Each toy robot of about 520 g rides on two of these, so 100 are needed a year. Measured from the axle, with angles from a common mark, the part carries a glued rubber tyre 9 mm wide, 111 mm inside and 115 mm outside, which has six 4.6 mm studs 0.7 mm high at −9° and every 60° on, and thirty slanting grooves a side, 0.9 mm deep, from 7.8° on one side and 13.8° on the other, that run out over the wheel's edges. It is driven by an aluminium cross horn, 42×26 mm, with a 5.8 mm spigot 2.5 mm long and four 2.4 mm holes at 8.3 mm radius, the first at 118°; the drive stalls at 1.08 N m, and a child may push the rim sideways with 50 N, 52 mm from the axle.

A light wheel with closed hollows can't be machined or simply moulded, but it can be sintered. In PA12 the rim and three spokes are hollow, with side walls of 1.6 mm and edge walls of 1.3 mm, round a solid hub of 15 mm radius. The rim's hollow alone removes about 17 cm³.

The powder needs a way out. Six 5 mm holes in the tyre's seat provide it, and the tyre's studs then key into them. Flanges 1.25 mm wide hold the tyre on both sides. They lie 0.6 mm below the tread, so only rubber meets the floor, and the tread's grooves notch them.

The hub's 6 mm bore centres the horn's spigot. Four 1.7 mm pilots take 2.2 mm tapping screws; the rim push puts at most 50 x 52 / (2 x 8.3) = 157 N on one. The spokes are 12 mm wide, 8 mm off centre, with R10 roots. The flame relief is 0.5 mm deep and leaves 1.1 mm of wall.

CAD program (CadQuery, mm):

```python
"""Wheel."""

import math
import cadquery as cq

WHEEL_D = 115
WHEEL_W = 11.5
RIM_BORE, HUB_BORE = 93, 6
SHOULDER_W, SHOULDER_DROP = 1.25, 0.6  # the shoulders are the rim's flanges, and lie under the tread so that only rubber meets the floor
TYRE_W = WHEEL_W - 2 * SHOULDER_W
TYRE_T = 2
SEAT_R = WHEEL_D / 2 - TYRE_T
RIM_WALL, RIM_SIDE, HUB_R = 1.3, 1.6, 15  # rim and spokes are hollow round a solid hub
STUDS, STUD_D, STUD_START = 6, 5, -9  # the powder leaves by holes under the tyre, whose studs then key into them
SPOKES, SPOKE_W, SPOKE_OFFSET, SPOKE_ROOT_R, SPOKE_EDGE_R = 3, 12, 8, 10, 1.25
TREADS, TREAD_DEPTH, TREAD_START = 30, 0.9, 7.8
TREAD = [(-0.5, -3.6), (5.6, -0.2), (6.7, 1.7), (5.6, 3.3), (-0.5, -0.1)]  # in from the side, along the tread
FLAME_DEPTH, FLAMES = 0.5, 4  # relief in both faces
FLAME_OUT = [(53.5, 58), (54.8, 63), (53, 68), (55, 70), (53.5, 75), (52, 81), (51.7, 86), (52.6, 91), (52.9, 99), (54.6, 102), (53.3, 105), (54.5, 110), (52.3, 120), (53.3, 126), (54, 136), (55.4, 139), (54, 142)]  # radius, angle
FLAME_IN = [(49.6, 58), (49.5, 63), (49.7, 69), (50.8, 74), (49.4, 81), (48.4, 87), (49.5, 90), (49, 101), (50.7, 112), (48.6, 124), (50.3, 129), (50.3, 141)]
FLAME_LEAD = [(2.4, -5.9), (8.3, -4.7), (15.3, -4.2), (21.6, -4.6), (27, -5.9), (33, -6.8), (40, -5.1), (46, -3.8), (51, -3.6)]  # along the spoke, across it
FLAME_TRAIL = [(50, -11.4), (44, -12.1), (36.7, -12.3), (30.4, -11.8), (23, -10.8), (15.7, -10.1), (7.6, -10.6), (0.6, -10.8)]
HORN_ANGLE, SPARE_D = 118, 1.2
SPARE_HOLES = [(0, 4, 10.7), (45, 4, 7), (45, 4, 9.3)]  # for other horns: angle, count, radius
HORN_HOLES = [8.3, 11.5, 14.7, 17.9]
EDGE_BREAK = 0.3
PILOT = 1.7


def polar(r, angle):
    return r * math.cos(math.radians(angle)), r * math.sin(math.radians(angle))


def turned(body, angle):
    """The body turned about the wheel's axis."""
    return body.rotate((0, 0, 0), (0, 0, 1), angle)


def horn_holes():
    """Place and diameter of the holes round the wheel's hub."""
    pilots = [(polar(HORN_HOLES[0], HORN_ANGLE + a), PILOT) for a in range(0, 360, 90)]
    return pilots + [(polar(r, HORN_ANGLE + a + k * 360 / n), SPARE_D) for a, n, r in SPARE_HOLES for k in range(n)]


def tread_grooves():
    """What the grooves take from the tyre and from the rim's flanges."""
    grooves = cq.Workplane()
    for side in (-1, 1):
        groove = (
            cq.Workplane("YZ", origin=(WHEEL_D / 2 - TREAD_DEPTH, 0, 0))
            .polyline([(t, side * (WHEEL_W / 2 - a)) for a, t in TREAD])
            .close()
            .extrude(2 * TREAD_DEPTH)
        )
        for k in range(TREADS):
            grooves = grooves.add(turned(groove, TREAD_START + (k + (side < 0) / 2) * 360 / TREADS))
    return grooves


r, half = WHEEL_D / 2 - SHOULDER_DROP, WHEEL_W / 2
lead, trail, step = SPOKE_OFFSET - SPOKE_W / 2, SPOKE_OFFSET + SPOKE_W / 2, 360 / SPOKES
corner = cq.Vector((trail + lead / 2) / math.sin(math.radians(step)), -lead)


def window():
    """Outline of the opening between two spokes."""
    first = -math.degrees(math.asin(lead / (RIM_BORE / 2)))
    last = step - math.degrees(math.asin(trail / (RIM_BORE / 2)))
    tangent = SPOKE_ROOT_R / math.tan(math.radians(step / 2))
    gap = SPOKE_ROOT_R / math.sin(math.radians(step / 2)) - SPOKE_ROOT_R
    root_end = corner + cq.Vector(*polar(tangent, 0))
    root_mid = corner + cq.Vector(*polar(gap, step / 2))
    root_start = corner + cq.Vector(*polar(tangent, step))
    return (
        cq.Workplane()
        .moveTo(*polar(RIM_BORE / 2, first))
        .threePointArc(polar(RIM_BORE / 2, (first + last) / 2), polar(RIM_BORE / 2, last))
        .lineTo(root_start.x, root_start.y)
        .threePointArc((root_mid.x, root_mid.y), (root_end.x, root_end.y))
        .close()
    )


tongue = (
    cq.Workplane()
    .spline(FLAME_LEAD)
    .lineTo(*FLAME_TRAIL[0])
    .spline(FLAME_TRAIL)
    .sagittaArc(FLAME_LEAD[0], 1)
    .close()
    .extrude(FLAME_DEPTH)
)
flames = (
    cq.Workplane()
    .polyline([polar(radius, a + k * 360 / FLAMES) for k in range(FLAMES) for radius, a in FLAME_OUT])
    .close()
    .polyline([polar(radius, a + k * 360 / FLAMES) for k in range(FLAMES) for radius, a in FLAME_IN])
    .close()
    .extrude(FLAME_DEPTH)
)
for k in range(SPOKES):
    flames = flames.union(turned(tongue, k * step))

wheel = (
    cq.Workplane("XZ")
    .polyline([
        (HUB_BORE / 2 + EDGE_BREAK, -half), (r, -half), (r, -TYRE_W / 2), (SEAT_R, -TYRE_W / 2),
        (SEAT_R, TYRE_W / 2), (r, TYRE_W / 2), (r, half), (HUB_BORE / 2 + EDGE_BREAK, half),
        (HUB_BORE / 2, half - EDGE_BREAK), (HUB_BORE / 2, -half + EDGE_BREAK),
    ])
    .close()
    .revolve(360, (0, 0, 0), (0, 1, 0))
)
opening = window().extrude(half, both=True)
for k in range(SPOKES):
    wheel = wheel.cut(turned(opening, k * step))

# the windows' edges; the full circles have their centres on the axis
wheel = (
    wheel.faces("<Z or >Z")
    .edges()
    .filter(lambda e: math.hypot(e.Center().x, e.Center().y) > HUB_BORE)
    .fillet(SPOKE_EDGE_R)
)

for z in (-half, half - FLAME_DEPTH):
    wheel = wheel.cut(flames.translate((0, 0, z)))
wheel = wheel.cut(tread_grooves())

hollow = cq.Workplane().circle(SEAT_R - RIM_WALL).circle(HUB_R).extrude(half - RIM_SIDE, both=True)
walled = window().offset2D(RIM_WALL).extrude(half, both=True)
for k in range(SPOKES):
    hollow = hollow.cut(turned(walled, k * step))
wheel = wheel.cut(hollow)

stud = cq.Workplane("YZ", origin=(SEAT_R, 0, 0)).circle(STUD_D / 2).extrude(2 * RIM_WALL, both=True)
for k in range(STUDS):
    wheel = wheel.cut(turned(stud, STUD_START + k * 360 / STUDS))

for d in (PILOT, SPARE_D):
    places = [place for place, size in horn_holes() if size == d]
    wheel = wheel.cut(cq.Workplane().pushPoints(places).circle(d / 2).extrude(half, both=True))

result = wheel
```
